This cover closes the top of a drone's hull over its electronics. With the datum at the centre of the hull's flat top, four ribs meet there, reaching 117 mm to the front and sides but only 47 mm to the rear; between them open four rotor wells of 125 mm radius, centred 135 by 135 mm out, which must stay clear. Electronics stand up to 39 mm high within 50 mm of the centre, a camera turret's 21 mm neck comes down 6 mm forward of it, and the turret's floor is 62.3 mm up. An antenna boom 18 mm wide is fitted before the cover and leaves to the rear: 47 mm behind the centre it stands up to 9.4 mm high, and its lead passes 32 mm up. Two M3 threads wait 103 mm to each side, warm air has to get out, hands must reach two plugs and a screw from the rear, and 30 are made a year.

The cover carries nothing but itself, so it is a thin shell. Its outline follows the wells on four sides, which a printer makes as easily as a box, so it is PA12 powder with no mould.

The shell is a pyramid, 234 mm wide at the base and 64 mm at the top, with a hump on the front rib and each side rib. At 61 mm high it clears the electronics and stays 1.3 mm under the turret. The pyramid's sloping walls are 1.5 mm thick, the humps' walls and the upright rear one 1.2 mm. Those along the wells are 1.2 mm and flush with the bores, so nothing juts into the rotors' air.

The rear is cut off upright, 47 mm behind the centre. An opening of 55 x 44 mm there lets air out and a hand's fingers in. It runs down to the base, so the cover comes down over the boom and its lead. The turret's neck passes a 23 mm hole with 1 mm to spare all round.

Two M3 screws go down through 9 mm bosses and bear on a 4 mm floor. A web ties each boss to the walls.

CAD program (build123d, mm):

```python
"""Cap."""

import math
from build123d import *

CROWN_W = 234  # across the rib tops
ROTOR_XY, WELL_D = 135, 250
SCOOP_Y = -47
WELLS = [(ROTOR_XY, ROTOR_XY), (ROTOR_XY, -ROTOR_XY), (-ROTOR_XY, -ROTOR_XY), (-ROTOR_XY, ROTOR_XY)]
RIB_ANGLES = (0, 90, 180, 270)
M3_CLEAR = 3.4
CAP_H, CAP_TOP_W, CAP_WALL, CAP_SIDE_WALL = 61, 64, 1.5, 1.2
CAP_DOOR_W, CAP_DOOR_H = 55, 44
CAP_SCREW_X, CAP_HUMP_W, CAP_HUMP = 103, 20, [(116, 0), (104, 17), (88, 32), (78, 34), (60, 34), (60, 0)]
CAP_BOSS_D, CAP_BOSS_FLOOR = 9, 4
CAP_SLIT_W, CAP_SLIT_L = 1.2, 22
MAST_Y = 6
NECK_D = 21
BASE = (Align.CENTER, Align.CENTER, Align.MIN)


def pair(x, y):
    return [(x, y), (-x, y)]


def cap_body(wall, side_wall):
    """The cap's outer body, or with walls the room inside it."""
    lean = (CROWN_W - CAP_TOP_W) / 2 / CAP_H
    inset = wall * math.hypot(1, lean)
    with BuildPart() as body:
        for z in (-wall, CAP_H - wall):
            with BuildSketch(Plane.XY.offset(z)):
                side = CROWN_W - 2 * (lean * z + inset)
                Rectangle(side, side)
        loft()
        for angle in RIB_ANGLES[:3]:  # a hump on each side rib and on the front one
            with BuildSketch(Plane.XZ.rotated((0, 0, angle))):
                Polygon(*CAP_HUMP, align=None)
                if side_wall:
                    offset(amount=-side_wall)
            extrude(amount=CAP_HUMP_W / 2 - side_wall, both=True)
        with Locations(WELLS):
            Cylinder(WELL_D / 2 + side_wall, 4 * CAP_H, mode=Mode.SUBTRACT)
        split(bisect_by=Plane.XZ.offset(-SCOOP_Y - side_wall), keep=Keep.BOTTOM)
    return body.part


outside, room = cap_body(0, 0), cap_body(CAP_WALL, CAP_SIDE_WALL)
with BuildPart() as cap:
    add(outside)
    add(room, mode=Mode.SUBTRACT)
    with Locations(pair(CAP_SCREW_X, 0)):
        Cylinder(CAP_BOSS_D / 2, CAP_H, align=BASE)
        Box(CAP_WALL, CAP_TOP_W, CAP_H, align=BASE)  # a web ties each boss to the walls
    add(outside, mode=Mode.INTERSECT)
    with Locations(pair(CAP_SCREW_X, 0)):
        Hole(M3_CLEAR / 2)
        with Locations((0, 0, CAP_BOSS_FLOOR)):
            Cylinder(3.3, CAP_H, align=BASE, mode=Mode.SUBTRACT)
    with Locations((0, SCOOP_Y)):
        Box(CAP_DOOR_W, 4 * CAP_WALL, CAP_DOOR_H, align=BASE, mode=Mode.SUBTRACT)
    with Locations((0, MAST_Y, CAP_H)):
        Hole(NECK_D / 2 + 1, 2 * CAP_WALL)
    with Locations((0, CAP_TOP_W / 2, CAP_H)):
        Box(CAP_SLIT_W, CAP_SLIT_L, CAP_H, align=(Align.CENTER, Align.MIN, Align.MAX), mode=Mode.SUBTRACT)

result = cap.part
```
